This upright carries the lathe head of a foam cutter, at the end of the bed. Heights are from the top of the lower rail.

1. It stands between a lower and an upper rail, 1,355 mm apart. Each has a slot along its middle for M8 button heads, and key holes 20 mm either side of the centre line.
2. The lathe's axis is at 715 mm, on the centre line.
3. The drive's block, 75.4 mm square, bolts to the post's back with four M5 screws, 62 mm apart in height and 40 mm across.
4. The spindle's 26 mm collar turns through the post. Its shoulder is 44 mm in front of the block's face, and a faceplate turns against it.
5. The work puts 172 N down on the spindle, 55 mm in front of that face, and up to 20 N m of torque.

We need 120 a year.

The shoulder's 44 mm limits the thickness, and the M5 screws ask for fixings 40 mm apart. The 40 x 80 slot profile in 6063-T6 answers both. It is 40 mm thick, which leaves 4 mm behind the faceplate, and its two back slots lie at 40 mm, so slot nuts take the block without drilled threads.

It is sawn to 1,355 mm. Both cores are tapped M8, 26 mm deep, at each end, 20 mm either side of the centre line where the rails' key holes are.

One 30 mm hole at 715 mm passes the collar with 2 mm all round. It cuts the middle of the width, where the torque's bending is least. The torque bends the post in its broad plane by at most 20 x 715 / 1,355 = 10.6 N m, which is under 1 MPa even at the hole.

The work's weight bends the post in its thin plane, and there the hole cuts the skins that are stressed most. The load hangs 55 - 20 = 35 mm in front of the post's middle, so it bends the post by at most 172 x 0.035 x 715 / 1,355 = 3.2 N m. The section left at the hole has a modulus of about 4,400 mm3. That makes 0.7 MPa, and some 2 MPa at the hole's edge, where the alloy bears 170 MPa before it yields.

The part in CadQuery (millimetres):

```python
"""Lathe post."""

from math import sqrt
import cadquery as cq

BOTH = (-1, 1)
CELL, CORE, CORE_D, CORNER_R = 40, 20, 6.8, 2
SLOT_W, SLOT_BEVEL, LIP, SLOT_ROOM, SLOT_STEP, SLOT_DEPTH = 8.2, 1, 2.5, 21, 8, 13.7
PROFILE_WALL, PROFILE_WEB = 1.8, 2.1  # the skin over the hollows and the ribs beside the slots; the slanting webs
END_THREAD = 26
DECK_Z, TOP_Z = 225, 1660
LATHE_Z, LATHE_POST_L = 940, TOP_Z - 2 * CELL - DECK_Z
SPINDLE_HOLE = 30
THREAD_D = 8


def profile(length):
    mouth, room, step, floor = SLOT_W / 2, SLOT_ROOM / 2, CORE - SLOT_STEP, CORE - SLOT_DEPTH
    root = room - (step - floor)
    half = [(mouth + SLOT_BEVEL, CORE), (mouth, CORE - SLOT_BEVEL), (mouth, CORE - LIP), (room, CORE - LIP), (room, step), (root, floor)]
    slot = cq.Workplane("XY").polyline([*half, *[(-x, y) for x, y in half[::-1]]]).close().extrude(length)
    skin, rib = CORE - PROFILE_WALL, room + PROFILE_WALL
    web = step - room - PROFILE_WEB * sqrt(2)
    quarter = [(CORE - rib, skin), (CORE - rib, rib + web), (CORE - floor, floor + web)]
    side = [*quarter, *[(x, -y) for x, y in quarter[::-1]]]
    hollow = cq.Workplane("XY").polyline([*side, *[(-x, y) for x, y in side[::-1]]]).close().extrude(length)
    corners = (
        cq.Workplane("XY")
        .rarray(CELL + skin + rib, skin + rib, 2, 2)
        .rect(skin - rib, skin - rib)
        .extrude(length)
    )
    cores = cq.Workplane("XY").rarray(CELL, 1, 2, 1).circle(CORE_D / 2).extrude(length)

    piece = (
        cq.Workplane("XY")
        .box(2 * CELL, CELL, length, centered=(True, True, False))
        .edges("|Z")
        .fillet(CORNER_R)
    )
    for s in BOTH:
        for turn in (0, 180, -90 * s):
            piece = piece.cut(slot.rotate((0, 0, 0), (0, 0, 1), turn).translate((s * CORE, 0, 0)))
    return piece.cut(hollow).cut(corners).cut(cores)


def end_taps(length):
    taps = cq.Workplane("XY").rarray(CELL, 1, 2, 1).circle(THREAD_D / 2).extrude(END_THREAD)
    return taps, taps.translate((0, 0, length - END_THREAD))


def across(z, d):
    return cq.Workplane("XZ", origin=(0, CORE, z)).circle(d / 2).extrude(CELL)


result = profile(LATHE_POST_L).cut(across(LATHE_Z - DECK_Z, SPINDLE_HOLE))
for taps in end_taps(LATHE_POST_L):
    result = result.cut(taps)
```
